On each side, a crop drone stands on a runner that joins its front and rear legs.

- Datum: the runner's midpoint along the machine, with its ends level and their axis 25 mm above the ground.
- The legs meet it 335 mm ahead of and behind the midpoint. Clamps there bore 22 mm and need straight tube for 24 mm each way.
- Each clamp has two opposed pips, 4.85 mm across and 2 mm long, to stop slipping. Their axis is square to the runner and tilts 19° up toward the outside.
- Rubber feet, 50 mm across and 100 mm long, push onto the ends. Their middles lie 434 mm from the midpoint.
- A hard landing puts 350 N on each foot.
- A ridge 80 mm high and 200 mm wide under the middle mustn't lift the machine.
- Wet soil and fertiliser; 6,000 a year.

A straight runner would rock on the ridge, so only the ends may touch the ground. I bend one tube so that its middle rises 88 mm, in a plane leaning 23° inboard. That leaves about 95 mm under it. One bent tube also avoids welds, which would soften the alloy.

The clamps settle the 22 mm diameter. With a 1.5 mm wall the section modulus is 464 mm³. A foot's 350 N acts 75 mm beyond the clamp's edge, so the tube bears 57 MPa there, far below 6061-T6's yield.

All four bends have a 66 mm radius, three times the diameter, so one bending tool does them all. The tube is bent soft and then aged to full strength. The lower bends end about 295 mm from the middle, clear of the clamps. The 5 mm cross holes are drilled in a jig after bending, because their angle to the bend plane must suit the tilted pips. Paint protects the outside.

CAD program (CadQuery, mm):

```python
"""Skid. The origin is its midpoint, on the axis of its ends; y runs along the machine and x points outboard.
The bend plane stands upright here; on the machine the skid is turned about y, so that the plane leans 23 degrees inboard."""

import math
import cadquery as cq

LEG_D = 22
LEG_WALL = 1.5
BEND_R = 66
SKID_X, SKID_Z, SKID_END, SKID_LOW, SKID_HIGH, SKID_LIFT, SKID_LEAN = 346, 25, 478, 272, 160, 88, 23
LEG_FOOT = (SKID_X, 335, SKID_Z)
LEG_ANKLE = (321, 335, 97)
PIP_HOLE = 5


def bent_tube(points):
    path = cq.Wire.makePolygon([cq.Vector(*p) for p in points]).fillet(BEND_R)
    start = cq.Vector(*points[0])
    plane = cq.Plane(origin=start, xDir=(1, 0, 0), normal=cq.Vector(*points[1]) - start)
    return cq.Workplane(plane).circle(LEG_D / 2).circle(LEG_D / 2 - LEG_WALL).sweep(path)


HEEL_LEAN = math.degrees(math.atan2(LEG_FOOT[0] - LEG_ANKLE[0], LEG_ANKLE[2] - LEG_FOOT[2]))
SKID_PATH = [(0, -SKID_END, 0), (0, -SKID_LOW, 0), (0, -SKID_HIGH, SKID_LIFT), (0, SKID_HIGH, SKID_LIFT), (0, SKID_LOW, 0), (0, SKID_END, 0)]

pip_holes = (
    cq.Workplane("YZ")
    .pushPoints([(s * LEG_FOOT[1], 0) for s in (1, -1)])
    .circle(PIP_HOLE / 2)
    .extrude(LEG_D, both=True)
    .rotate((0, 0, 0), (0, 1, 0), SKID_LEAN - HEEL_LEAN)
)

skid = bent_tube(SKID_PATH).cut(pip_holes)

result = skid
```
